- Joins a delivery robot's base to the tower that carries its trays. Datum: centre of the underside; x forward, y left.
- Below: four 16 mm posts with M8 threads at (±104, ±183).
- Above: two bars, 80 × 15, that lean back 3.8° on level-cut feet, centred at x 21.9, y ±228. Each has four M6 threads, 20 apart along x, screwed from below.
- Each bar presses with 250 N. A side push on the tower adds 55 N and 12.5 N m at its foot.
- A moulded pan hangs below on 3.5 mm screws at (±150, ±110). A cap above takes M4 screws at (±170, ±60). Both have a moulding stub at the centre.
- Cable bundles rise at (−86, ±183), in grommets for 16 mm holes.
- A light strip, 5 mm wide and 1 thick, sticks to the rim, inside a diffuser of radius 247.
- One for each of 1,000 robots a year.

This plate sits above the robot's heavy parts, so weight here works against stability. In 5052 aluminium, 6 mm thick, it weighs about 2.4 kg; steel would weigh 7.

The bars stand 45 mm outside the line of the posts. The worst moment there is 305 N × 45 mm + 12.5 N m = 26 N m. Across that line the plate is 322 mm wide, or 288 without its holes, which gives about 15 MPa if the width shares the load. Two windows of 110 × 170 mm can therefore go from the middle, and save 0.6 kg.

The 6 mm edge also gives the light strip its seat. At a radius of 244 it leaves 2 mm between strip and diffuser. An 8 mm hole in the middle clears the moulding stubs, so neither moulding rocks on one.

Laser cutting makes the outline and the large holes. The M4 threads for the cap are tapped in a jig, and the other screws pass through clearance holes.

The part in OpenSCAD (millimetres):

```openscad
// Upper plate.

$fn = 96;

SKIN = 2.5;  // wall of the moulding on each bar's inner face
GATE_RELIEF = 8;  // hole in a plate for the stub of a moulding's sprue
CAP_TOP = 273;
COLUMN_X = 20;
LEAN = 3.8;
COLUMN_INNER_Y = 218;
CHASSIS_Z = 96;
CHASSIS_SHEET = 8;
POST_LENGTH = 70;
LOWER_POST_LENGTH = 60;
MID_SHEET = 5;
UPPER_SHEET = 6;
UPPER_RADIUS = 244;
CHASSIS_TOP = CHASSIS_Z + CHASSIS_SHEET;
MID_Z = CHASSIS_TOP + LOWER_POST_LENGTH;
MID_TOP = MID_Z + MID_SHEET;
UPPER_Z = MID_TOP + POST_LENGTH;
UPPER_TOP = UPPER_Z + UPPER_SHEET;
SPINE_THICK = 15;
SPINE_Y = COLUMN_INNER_Y + SKIN + SPINE_THICK / 2;
SPINE_SCREW_X = [-30, -10, 10, 30];
SIDES = [1, -1];  // left, right

function corners(x, y) = [for (j = SIDES, i = SIDES) [i * x, j * y]];

UPPER_POSTS = corners(104, 183);
RISER_X = -86;  // the tower's leads pass here, before each rear post
RISER_Y = 183;
RISERS = [for (side = SIDES) [RISER_X, side * RISER_Y]];
PAN_SCREWS = corners(150, 110);
CAP_SCREWS = corners(170, 60);
CABLE_HOLE = 16;
CLEAR_M4 = 4.5;
CLEAR_M6 = 6.6;
CLEAR_M8 = 9;

function column_x(z) = COLUMN_X - (z - CAP_TOP) * tan(LEAN);

ORIGIN = [[0, 0]];

function spine_screws(z) =
    [for (side = SIDES, x = SPINE_SCREW_X) [column_x(z) + x, side * SPINE_Y]];

module holes(places, d) {
    for (p = places)
        translate(p) circle(d = d);
}

module rounded_rectangle(x, y, r) {
    offset(r = r) square([x - 2 * r, y - 2 * r], center = true);
}

linear_extrude(height = UPPER_SHEET)
    difference() {
        circle(r = UPPER_RADIUS, $fn = 360);
        for (x = [90, -90])
            translate([x, 0]) rounded_rectangle(110, 170, 25);
        holes(UPPER_POSTS, CLEAR_M8);
        holes(RISERS, CABLE_HOLE);
        holes(ORIGIN, GATE_RELIEF);
        holes(spine_screws(UPPER_TOP), CLEAR_M6);
        holes(PAN_SCREWS, CLEAR_M4);
        holes(CAP_SCREWS, 4);
    }
```
